The lower tier of a soldering cell has two rings of 60 x 60 mm slotted aluminium rails, one above the other. This part keeps them apart. Measured from the floor, the lower ring's top face is at 110 mm and the upper ring's underside at 450 mm. Corner brackets with 36 mm legs and M6 screws join it to both rings.

The whole cell weighs 700 kg. Take half of that on one corner, 3.4 kN, for a floor that isn't flat. An air regulator must also be screwed to the side with an M6 screw, at a height that the fitter picks. There are eight in each cell, so 320 a year. Indoors, with some flux vapour.

Strength hardly matters here; quick, adjustable joints do. The same 60 x 60 slotted profile as the rings suits best. Its faces end flush with theirs, and its slots take the bracket screws and the regulator at any height, with no drilling.

The length is the gap between the rings: 450 - 110 = 340 mm. The section has about 1,040 mm² of metal, so 3.4 kN gives 3.3 MPa, and at this length buckling is no concern.

Each post is sawn from stock bar and anodised against the vapour. The cuts must be square and all eight of equal length, because the upper ring rests on their ends. A welded steel tube would carry the load too, but would need a drilled hole for every bracket.

The part in build123d (millimetres):

```python
"""Base post; z = 0 is its lower end, on the lower ring's top face, 110 above the floor."""

from build123d import *

SLOT, LIP, CORE_HOLE, CELL, EDGE_BREAK = 8.2, 2.2, 6.8, 30, 1.2
SLOT_ROOM = {30: (16.5, 5.5, 9.0, 9.25), 40: (20.0, 8.5, 10.0, 13.5)}  # width, straight depth, floor width, depth
BASE_BAR = 60
CAGE_BAR = 40
FLOOR_GAP, BASE_TOP = 50, 510
SHELF_Z = FLOOR_GAP + BASE_BAR


def profile_outline(across, deep):
    """Outline and voids of a slotted profile, as point lists."""
    cell = CAGE_BAR if across == CAGE_BAR else CELL
    room, straight, floor, depth = SLOT_ROOM[cell]
    half_slot = [(SLOT / 2, 0), (SLOT / 2, LIP), (room / 2, LIP), (room / 2, straight), (floor / 2, depth)]
    centres = lambda size: [cell * (k + 0.5) - size / 2 for k in range(size // cell)]
    outline = []
    for side, (length, out) in enumerate([(across, deep), (deep, across)] * 2):
        run = [(EDGE_BREAK - length / 2, 0), *[p for c in centres(length) for p in [(c - u, v) for u, v in half_slot] + [(c + u, v) for u, v in half_slot[::-1]]], (length / 2 - EDGE_BREAK, 0)]
        outline += [(round(p.real, 3), round(p.imag, 3)) for p in (complex(u, v - out / 2) * 1j ** side for u, v in run)]
    cores = [(x, y) for x in centres(across) for y in centres(deep)]
    if across == CAGE_BAR:
        voids = [[(i * u, j * v) for u, v in ((12, 12), (17.8, 12), (17.8, 17.8), (12, 17.8))] for i in (-1, 1) for j in (-1, 1)]
    elif across == BASE_BAR:
        voids = [[(round(p.real, 3), round(p.imag, 3)) for side in range(4) for p in (complex(u, v) * 1j ** side for u, v in ((9, 9), (8.6, 19.8), (4.8, 23.6), (4.8, 27.8), (-4.8, 27.8), (-4.8, 23.6), (-8.6, 19.8)))]]
    else:
        waist = [(4.8, 8.6), (8.6, 4.8), (12.8, 4.8)]
        voids = [[(i * u, y + cell / 2 + j * v) for i, j in ((1, 1), (1, -1), (-1, -1), (-1, 1)) for u, v in waist[::i * j]] for y in centres(deep)[:-1]]
    return outline, voids, cores


across = BASE_BAR
length = BASE_TOP - BASE_BAR - SHELF_Z
deep = None

outline, voids, cores = profile_outline(across, deep or across)
with BuildPart() as bar:
    with BuildSketch():
        Polygon(*outline, align=None)
        for void in voids:
            Polygon(*void, align=None, mode=Mode.SUBTRACT)
        with Locations(cores):
            Circle(CORE_HOLE / 2, mode=Mode.SUBTRACT)
    extrude(amount=length)

result = bar.part
```
